One rim serves all four wheels of a robot car: 8,000 a year. Measure from the tyre's mid-plane, outboard positive.

- Drive: a hexagon 12 mm across flats, whose flat end stands at -1.5 mm. The front one has a 5 mm bore, through which the axle's M4 thread passes; the rear one is tapped M4, 7 mm deep.
- Clamp: a washer 9 mm across and 0.8 mm thick, under a locknut 5 mm high in front and the head of an M4 x 10 screw at the rear. The front axle's thread ends at +7.5 mm. Tightening gives 750 N.
- Tyre: a bonded rubber tyre with beads of 50.6 mm bore, 23 mm over their outer faces. Outside each bead it leaves a recess 54.7 mm across, out to ±13.2 mm.
- Inboard: in front the steering knuckle, 14 mm across, reaches to -11 mm on the axis; at the rear the motor's coupling, 15 mm across, reaches to -8 mm.

A wheel carries up to 115 N and hits walls and door frames. Indoor use. Wheels come off often, so the hexagon must slide out by hand.

At 8,000 a year this is a moulding, and ABS takes knocks well. The main wall, the tyre's bed, is 1.8 mm thick.

The bed is 51 mm across, so the 50.6 mm beads stretch on by 0.4. Lips of 54.5 mm hold them from both sides.

The hub's socket is 12.2 mm across flats at its floor and opens with 0.6 degrees of draft, so the hexagon slides out. Its corners are relieved at 1 mm radius and its floor is rounded, which avoids sharp notches. Behind the corners 1.4 mm of wall remains.

The hexagon's end bears on a raised seat 9.6 mm across, clear of the rounded floor. The clamp gives 750 / 53 = 14 MPa there and 15 under the washer, which is high for ABS over time, so the nuts and the rear screws want checking.

The hub's outer face stands at +1 mm, and the locknut gets its full thread. Ten dished spokes widen from about 3.3 mm at the hub to 4.2 at the bed. In sharp inside corners a knock could start a crack in ABS, so the spokes run into both with a radius of 0.8 mm, but 0.5 on their outboard face at the bed, where only 0.4 mm of wall stands beyond them. Gaps that reached in over the hub's outer face would narrow to 0.7 mm and leave room for a radius of only 0.3. They end instead at a collar 18 mm across, which is about 3.4 mm thick, much like the spokes' roots. At the bed they end at a ledge 0.4 to 0.8 mm high.

The model, in CadQuery:

```python
"""Rim."""

import math
import cadquery as cq

M2, M25, M3, M4 = 2, 2.5, 3, 4
CLEAR = {M2: 2.2, M25: 2.7, M3: 3.4, M4: 4.3}
RIM_W, LIP_D, LIP_T, BARREL_D, BARREL_BORE = 26, 54.5, 1.5, 51, 47.4
HUB_D, HUB_FACE, HUB_FLOOR, HUB_END, WHEEL_AF, HEX_PLAY = 17.5, 1, -1.5, -7, 12, 0.2
SOCKET_DRAFT, SOCKET_CORNER_R, SOCKET_FLOOR_R, SOCKET_RELIEF, SOCKET_SEAT_D = 0.6, 1, 0.8, 0.6, 9.6  # the socket's rounds lie clear of the hexagon's edges
SPOKES, SPOKE_ROOT, SPOKE_TIP, SPOKE_DRAFT = 10, 2.9, 4.8, 0.25
DISH_FACE = [(24.6, 12.7), (16, 9.6), (5.8, HUB_FACE - 0.2)]
DISH_BACK = [(24.6, 9.4), (16, 6.1), (8, -2.5)]
DISH_ROUNDS = [(5.95, 1, 0.8), (8.7, -1.3, 0.8), (23.7, 9.2, 0.8), (24.2, 12.6, 0.5)]  # where the dish meets hub and bed: distance from the axis, z, corner radius
GAP_D, GAP_ROUND = (18, 46.4), 0.8  # the gaps between spokes end at a collar round the hub and a ledge round the bed


def turned(*profile):
    """A solid of revolution about Z from (radius, z) corners."""
    return cq.Workplane("XZ").polyline(profile).close().revolve(360, (0, 0, 0), (0, 1, 0))


def crossing(arc, start, end):
    """The last point where the line from start towards end crosses the circle through three points."""
    circle = cq.Edge.makeThreePointArc(*[cq.Vector(*p) for p in arc])
    origin = cq.Vector(*start)
    along = (cq.Vector(*end) - origin).normalized()
    to_centre = circle.arcCenter() - origin
    foot = to_centre.dot(along)
    reach = foot + math.sqrt(circle.radius() ** 2 - to_centre.dot(to_centre) + foot**2)
    point = origin + along * reach
    return (point.x, point.y)


def hub_socket():
    """Takes the 12 mm hexagon of model-car wheels: the flats drive, and the end bears on a seat inside the rounded floor."""
    floor, seat = HUB_FLOOR + SOCKET_RELIEF, SOCKET_SEAT_D / 2
    mouth = (WHEEL_AF + HEX_PLAY) / 2 + (HUB_FLOOR - HUB_END) * math.tan(math.radians(SOCKET_DRAFT))
    centre = mouth / math.cos(math.radians(30)) - SOCKET_CORNER_R
    socket = cq.Workplane("XY", origin=(0, 0, HUB_END))
    for i in range(6):
        angle = math.radians(60 * i)
        # each corner round passes through the hexagon's corner and meets the flats 60 degrees to either side
        start, corner, end = [
            (
                centre * math.cos(angle) + SOCKET_CORNER_R * math.cos(angle + math.radians(a)),
                centre * math.sin(angle) + SOCKET_CORNER_R * math.sin(angle + math.radians(a)),
            )
            for a in (-60, 0, 60)
        ]
        socket = socket.lineTo(*start) if i else socket.moveTo(*start)
        socket = socket.threePointArc(corner, end)
    socket = socket.close().extrude(floor - HUB_END, taper=SOCKET_DRAFT)
    socket = socket.faces(">Z").edges().fillet(SOCKET_FLOOR_R)
    return socket.cut(turned((0, HUB_FLOOR), (seat, HUB_FLOOR), (seat + 0.4, floor), (0, floor)))


half, lip, seat, bore = RIM_W / 2, LIP_D / 2, BARREL_D / 2, BARREL_BORE / 2

# the whole section, from the dish that the spokes are cut from
hub_side, hub_top = (HUB_D / 2, DISH_BACK[-1][1]), (HUB_D / 2 - 0.2, HUB_FACE)
bed_in, bed_mid, bed_out = (bore + 0.4, -half), (bore, DISH_BACK[0][1] + 0.5), (bore + 0.6, half)
outline = (
    cq.Workplane("XY")
    .moveTo(0, HUB_END)
    .lineTo(HUB_D / 2 - 0.2, HUB_END)  # hub
    .lineTo(*hub_side)
    .lineTo(*crossing(DISH_BACK, hub_side, hub_top))
    .threePointArc(DISH_BACK[1], crossing(DISH_BACK, bed_in, bed_mid))
    .lineTo(*bed_in)  # barrel and lips
    .lineTo(lip, -half)
    .lineTo(lip, LIP_T - half - 0.2)
    .lineTo(seat, LIP_T - half)
    .lineTo(seat, half - LIP_T)
    .lineTo(lip, half - LIP_T + 0.2)
    .lineTo(lip, half)
    .lineTo(*bed_out)
    .lineTo(*crossing(DISH_FACE, bed_mid, bed_out))
    .threePointArc(DISH_FACE[1], crossing(DISH_FACE, hub_top, (0, HUB_FACE)))
    .lineTo(0, HUB_FACE)
    .close()
)
section = cq.Sketch().face(outline.val())
for x, z, radius in DISH_ROUNDS:
    section = section.vertices(cq.selectors.NearestToPointSelector((x, z, 0))).fillet(radius).reset()
rim = cq.Workplane("XZ").placeSketch(section).revolve(360, (0, 0, 0), (0, 1, 0))

# between two spokes, wider outboard
pitch = math.radians(360 / SPOKES)
gap_ends = []
for z, lean in ((HUB_END, SPOKE_DRAFT), (half, -SPOKE_DRAFT)):
    root, tip = SPOKE_ROOT / 2 + lean, SPOKE_TIP / 2 + lean
    next_side = [
        (x * math.cos(pitch) - y * math.sin(pitch), x * math.sin(pitch) + y * math.cos(pitch))
        for x, y in ((seat, -tip), (5.5, -root))
    ]
    gap_end = (
        cq.Sketch()
        .polygon([(5.5, root), (seat, tip), *next_side, (5.5, root)])
        .circle(GAP_D[1] / 2 - lean, mode="i")
        .circle(GAP_D[0] / 2 + lean, mode="s")
        .vertices()
        .fillet(GAP_ROUND)
        .reset()
    )
    gap_ends.append(gap_end.moved(cq.Location(cq.Vector(0, 0, z))))
gap = cq.Workplane("XY").placeSketch(*gap_ends).loft()
for i in range(SPOKES):
    rim = rim.cut(gap.rotate((0, 0, 0), (0, 0, 1), i * 360 / SPOKES))

rim = rim.cut(hub_socket())
rim = rim.cut(cq.Workplane("XY").cylinder(4 * HUB_FACE, CLEAR[M4] / 2))

result = rim
```
